- Carries a hose clamp that holds a robot's 42 mm cable sleeve beside a moving joint.
- Mounts on a flat cast face with two M8 threads 32 mm apart (datum: midway between them).
- The clamp is a bought plastic block, 85 × 30 mm, held by two M10 screws 60 mm apart. Its middle must lie 58 mm to one side of the datum, and the sleeve runs back over the datum, its centre 30 mm above the clamp's seat.
- The hanging sleeve pulls with up to 50 N at 300 mm from the plate, in any direction.
- 800 a year, two on each robot.

Two screw patterns, 58 mm apart and in one plane, need nothing more than a flat plate. It is laser-cut from S235, then drilled and tapped in a jig.

Thickness comes from the threads. At 10 mm there is one full diameter of thread for the clamp's M10 screws, so no nuts are needed behind. Strength follows easily: the worst pull is square to the plate, 300 mm beyond the clamp's end, whose edge lies 84 mm from the M8 holes. 50 N at 384 mm is 19.2 N m, and across the two 9 mm holes, where 42 mm of width remains, that makes about 27 MPa, against a yield point of 235 MPa.

The end with the M8 holes is 60 mm wide. It broadens to 92 × 52 mm under the clamp, which leaves a margin round the 85 × 30 mm block. The M8 heads stand 16 mm either side of the sleeve's centre line, where the round sleeve has already curved up clear of them.

Corners are rounded by 6 to 12 mm, and the plate is tumbled to take off the cut edges.

The part in CadQuery (millimetres):

```python
"""Clamp plate."""

import cadquery as cq

CLEAR = {3: 3.4, 4: 4.5, 5: 5.5, 6: 6.6, 8: 9, 10: 11, 12: 13.5, 16: 17.5, 20: 22}
CLAMP_SCREWS = [(-30, 0), (30, 0)]
CLAMP_OFFSET = 58
CLAMP_PLATE_SCREWS = [(-16, 0), (16, 0)]
BRACKET_SHEET = 10

CLAMP_PLATE = [(-30, 20, 12), (-30, -20, 10), (-46, -32, 6), (-46, -84, 6), (46, -84, 6), (46, -32, 6), (30, -20, 10), (30, 20, 12)]
CLAMP_PLATE_TAPS = [(u, -CLAMP_OFFSET) for u, _ in CLAMP_SCREWS]
points = CLAMP_PLATE
thickness = BRACKET_SHEET
bores = [(CLEAR[8], CLAMP_PLATE_SCREWS), (10, CLAMP_PLATE_TAPS)]

part = cq.Workplane("XY").polyline([point[:2] for point in points]).close().extrude(thickness)
for x, y, radius in points:
    corner = cq.selectors.NearestToPointSelector((x, y, thickness / 2))
    part = part.edges("|Z").edges(corner).fillet(radius)

for d, centres in bores:
    part = part.faces(">Z").workplane(origin=(0, 0, 0)).pushPoints(centres).hole(d)

result = part
```
